Dust must be kept out of the opening where a hand lever leaves an air valve. This cover closes the gap between a fixed collar and the moving lever. Datum: the collar's upper hexagon face.
- Collar: groove 19 mm diameter, from 0 to 1.2 mm up; above it a rim of 20.6 mm diameter, up to 2 mm.
- Lever: 8 mm diameter from 10 mm up, slimmer below. It swings 18.8° each way about a pivot 14 mm below the datum.
- The cover is pulled on over the lever's free end and held without tools or clips.
- It must not noticeably resist the lever, and it holds no pressure.
- Room: 25 mm diameter, 20 mm high.
- Grease, oil mist and dust, -10 to +60 °C.
- 3,000 a year.

At full swing the lever moves 9 to 10 mm sideways where the cover grips it, so a plain cone would pull tight. Folds with a wall of about 1 mm take up this movement by bending.

Both ends hold by stretch alone. The bead's bore is 18.4 mm in the 19 mm groove and the cuff's is 7.4 mm on the 8 mm lever, 0.3 mm a side. The cuff is about 4 mm long and starts above the lever's slim part. The foot reaches over the collar's rim, so dirt has no straight way in.

NBR stands the grease and oil. The cover is compression-moulded round a core and stripped off it: the narrowest part of the lower fold, 11 mm inside, must pass a 17 mm crest of the core, a stretch of about 55%, which the rubber takes. Rounded crests help it release and keep the folds from cracking. The largest diameter is 22.4 mm and the height 17.3 mm, inside the room given.

The model, in OpenSCAD:

```openscad
// Bellows.

$fn = 96;

LEVER_D = 8;
SKIRT_D = 20.6;
GROOVE_D = 19;
GROOVE_W = 1.2;
FOOT_R = 11.2;
CUFF_R = 5.8;
BELLOWS_H = 17.3;
FOLDS = [[FOOT_R, 4.1], [6.6, 5.4], [11.2, 7], [6, 9.7], [9.4, 10.8], [CUFF_R, 13.2]];
FOLDS_INSIDE = [[SKIRT_D / 2, 3.2], [3.6, 5.3], [8.8, 7.2], [3.5, 10], [7.3, 11.2], [3.7, 13.4]];
SHELF_R = 1.5;
CREST_R = 0.9;
VALLEY_R = 0.2;
GRIP = 0.3;  // bead and cuff are stretched by this much a side

// Corner radii of the folds, in the order of their points
FOLDS_R = [SHELF_R, VALLEY_R, CREST_R, VALLEY_R, CREST_R, VALLEY_R];
FOLDS_INSIDE_R = [CREST_R, CREST_R, VALLEY_R, CREST_R, VALLEY_R, 0];

bead = GROOVE_D / 2 - GRIP;
cuff = LEVER_D / 2 - GRIP;

function unit(v) = v / norm(v);

// The corner p between its neighbours a and b, as an arc of radius r
function arc(a, p, b, r) =
    let (
        u = unit(a - p),
        v = unit(b - p),
        half = acos(u * v) / 2,
        middle = unit(u + v),
        centre = p + middle * r / sin(half),
        direction = atan2(-middle[1], -middle[0]),
        sweep = sign(cross(v, u)) * (90 - half),
        steps = ceil($fn * (90 - half) / 180)
    )
    [for (i = [0 : steps])
        let (angle = direction + sweep * (2 * i / steps - 1))
        centre + r * [cos(angle), sin(angle)]];

// A polygon with a radius for each corner, 0 for a sharp one
module rounded_polygon(points, radii) {
    n = len(points);
    polygon([
        for (i = [0 : n - 1])
            each radii[i] == 0
                ? [points[i]]
                : arc(points[(i + n - 1) % n], points[i], points[(i + 1) % n], radii[i])
    ]);
}

module wall() {
    rounded_polygon(
        concat(
            [[bead, 0], [FOOT_R, 0]],
            FOLDS,
            [[CUFF_R, BELLOWS_H], [cuff, BELLOWS_H]],
            [for (i = [len(FOLDS_INSIDE) - 1 : -1 : 0]) FOLDS_INSIDE[i]],
            [[SKIRT_D / 2, GROOVE_W], [bead, GROOVE_W]]
        ),
        concat(
            [0, CREST_R],
            FOLDS_R,
            [SHELF_R, 0],
            [for (i = [len(FOLDS_INSIDE_R) - 1 : -1 : 0]) FOLDS_INSIDE_R[i]],
            [0, 0]
        )
    );
}

module bellows() {
    rotate_extrude() wall();
}

bellows();
```
